Above a rover's pivots, a sail hangs in an arch of four thin rods. Spacers along the crown keep the rods apart and hold the sail's edge.

Datum: midway between the two outer rods, with z pointing away from the sail.
- Rods: four, 4 mm, carbon, at x = ±27 with z = 0 and z = -54. The spacer goes on over their ends while they are straight, and stays put afterwards.
- Sail: cloth 0.9 mm thick at its bound edge, in the plane x = 0. It ends at z = -16 and continues inward past the inner rods. It is fitted after the spacer, with an eyelet for each tie already set in it: 7.5 mm across, 2.3 mm thick and centred 10 mm in from the edge.
- A cable tie, 2.5 × 1 mm, holds the sail's edge to the spacer, its two legs 6 mm apart inside.
- Load: 40 N of wind on the sail, shared by 13 ties, so about 3 N each across the cloth. A sail that bellies by a tenth of its span pulls 2.5 times as hard along itself, so each tie carries about 8 N.
- Strong sun, and as little mass as possible, since it sits high.

Yearly need: 25.

With only about 8 N to carry, which puts some 3 MPa on the outer bar at the tie's slots, the frame is sized by the rods it must surround. It is a square ring, 64 mm wide and 62 mm high, with bars 8 mm wide and 6 mm thick. That leaves at least 1.85 mm of PA12 round each 4.3 mm bore. Powder printing needs no tooling for 25 a year and gives all four bores their places in one build.

The bores are closed, since the frame is threaded on straight rods. Their 0.3 mm of play lets it slide to its mark and then takes glue.

The sail comes later and has to pass the inner bar. A 3 mm slit through the middle of that bar lets the bound cloth in, and its eyelets with 0.35 mm to spare on each side. The other three sides still join all four rods. In wind the sail bellies against the slit's lips, where sharp edges would chafe the cloth. All four edges of each lip are therefore rounded to 1 mm.

Two slots of 1.8 × 3.2 mm in the outer bar take the legs of the cable tie and keep it centred over the cloth.

The part in OpenSCAD (millimetres):

```openscad
// Arch frame.

$fn = 96;

FRAME_ROD_D = 4;
GLUE_PLAY = 0.3;
FRAME_ROD_BORE = FRAME_ROD_D + GLUE_PLAY;
TRUSS_W = 54;  // between the rods
TRUSS_H = 54;
BAR_W = 64;
BAR_H = 8;
BAR_T = 6;
SAIL_SLIT = 3;
SLIT_EDGE = 1;
TIE_W = 2.5;
TIE_T = 1;
TIE_SPAN = 6;

eps = 0.01;

module rounded_rect(w, h, r) {
    offset(r = r) square([w - 2 * r, h - 2 * r], center = true);
}

// slit through a bar of depth l, flared at both mouths
module slit_profile(l) {
    difference() {
        square([SAIL_SLIT + 2 * SLIT_EDGE, l + 2 * eps], center = true);
        for (s = [-1, 1])
            hull()
                for (t = [-1, 1])
                    translate([s * (SAIL_SLIT / 2 + SLIT_EDGE), t * (l / 2 - SLIT_EDGE)])
                        circle(r = SLIT_EDGE);
    }
}

// the sail bellies against the slit's lips, so these are rounded all round
module sail_slit() {
    rotate([90, 0, 0])
        linear_extrude(height = BAR_T + 2 * eps, center = true)
            slit_profile(BAR_H);
    linear_extrude(height = 2 * BAR_H, center = true)
        slit_profile(BAR_T);
}

module tie_slots() {
    for (s = [-1, 1])
        translate([s * (TIE_SPAN + TIE_T + 0.6) / 2, 0, 0])
            cube([TIE_T + 0.8, TIE_W + 0.7, BAR_H + 2 * eps], center = true);
}

difference() {
    translate([0, 0, -TRUSS_H / 2])
        rotate([90, 0, 0])
            linear_extrude(height = BAR_T, center = true)
                difference() {
                    rounded_rect(BAR_W, TRUSS_H + BAR_H, BAR_H / 2);
                    rounded_rect(BAR_W - 2 * BAR_H, TRUSS_H - BAR_H, BAR_H / 2);
                }
    translate([0, 0, -TRUSS_H])  // the sail passes through
        sail_slit();
    for (s = [-1, 1], z = [0, -TRUSS_H])
        translate([s * TRUSS_W / 2, 0, z])
            rotate([90, 0, 0])
                cylinder(d = FRAME_ROD_BORE, h = BAR_T + 2 * eps, center = true);
    tie_slots();
}
```
